Each driven wheel of a small indoor robot has its own axle, so twenty are needed a year. All places are distances from the robot's middle plane. The axle runs in two plastic bearings bored 4.1 mm, from 15 to 18.7 mm and from 40.8 to 57.7 mm. Between them a gear drives it through an M3 set screw at 36.5 mm, and a wheel hub is held by another at 63 mm; both have 4.03 mm bores, slide on by hand and must come off again. The hub ends at 83.3 mm. The wheel carries 5.5 N at 69 mm, and a stalled motor gives 0.45 N m. The hub stops the axle from moving inward; the axle itself must stop at the inner bearing's face, at 15 mm, when pulled outward.

The bores fix the diameter at 4 mm. Bright stainless 303 rod comes to size, runs in plastic without rusting and needs only cutting, a groove and two flats.

The stalled motor twists it with 16 x 450 / (π x 4³) = 36 MPa, or 53 MPa at the flats, reckoned as the 3.5 mm round that they leave, and the wheel's load bends it with about 10 MPa, so strength isn't the issue.

It is 71 mm long, from 12.5 to 83.5 mm. A groove 3.2 mm across takes an E-clip just inside the inner bearing, with 0.3 mm of play. The groove lies outside the length that carries torque.

Under each set screw I mill a flat 4 mm long and 0.5 mm deep. The screw then drives on a face, and the burr it raises stays below the round, so gear and hub still slide off. Chamfers of 0.4 mm lead the ends into the bores.

The part in build123d (millimetres):

```python
"""Wheel axle, along z. Its inner end is z = 0, 12.5 mm from the robot's middle plane."""

from build123d import *

ROD_D, ROD_CHAMFER = 4, 0.4  # all axles and rods
CLIP_GROOVE_D = 3.2
CLIP_GROOVE_W = 0.65
END_PLAY = 0.3
DISC_Y = 66.5  # inner face; the far wheel mirrors the near one
HUB_T = 7
AXLE_Y = (12.5, 83.5)  # its two ends
AXLE_FLATS, AXLE_FLAT_L, AXLE_FLAT_DEPTH = (36.5, DISC_Y - HUB_T / 2), 4, 0.5  # for the set screws of gear and hub
DRIVE_Y, DRIVE_W = 30, 30
LOW = (Align.CENTER, Align.CENTER, Align.MIN)
Z = Vector(0, 0, 1)


def rod(d, length, *grooves):
    """grooves: where each one for an E-clip begins."""
    with BuildPart() as bar:
        Cylinder(d / 2, length, align=LOW)
        chamfer(bar.edges().filter_by(GeomType.CIRCLE), ROD_CHAMFER * d / ROD_D)
        for z in grooves:
            with Locations(Z * z):
                Cylinder(d / 2, CLIP_GROOVE_W, align=LOW, mode=Mode.SUBTRACT)
                Cylinder(CLIP_GROOVE_D / 2, CLIP_GROOVE_W, align=LOW)
    return bar.part


AXLE_GROOVE_Y = DRIVE_Y - DRIVE_W / 2 - END_PLAY - CLIP_GROOVE_W

with BuildPart() as axle:
    add(rod(ROD_D, AXLE_Y[1] - AXLE_Y[0], AXLE_GROOVE_Y - AXLE_Y[0]))
    with Locations(*[(ROD_D - AXLE_FLAT_DEPTH, 0, y - AXLE_Y[0]) for y in AXLE_FLATS]):
        Box(ROD_D, ROD_D, AXLE_FLAT_L, mode=Mode.SUBTRACT)

result = axle.part
```
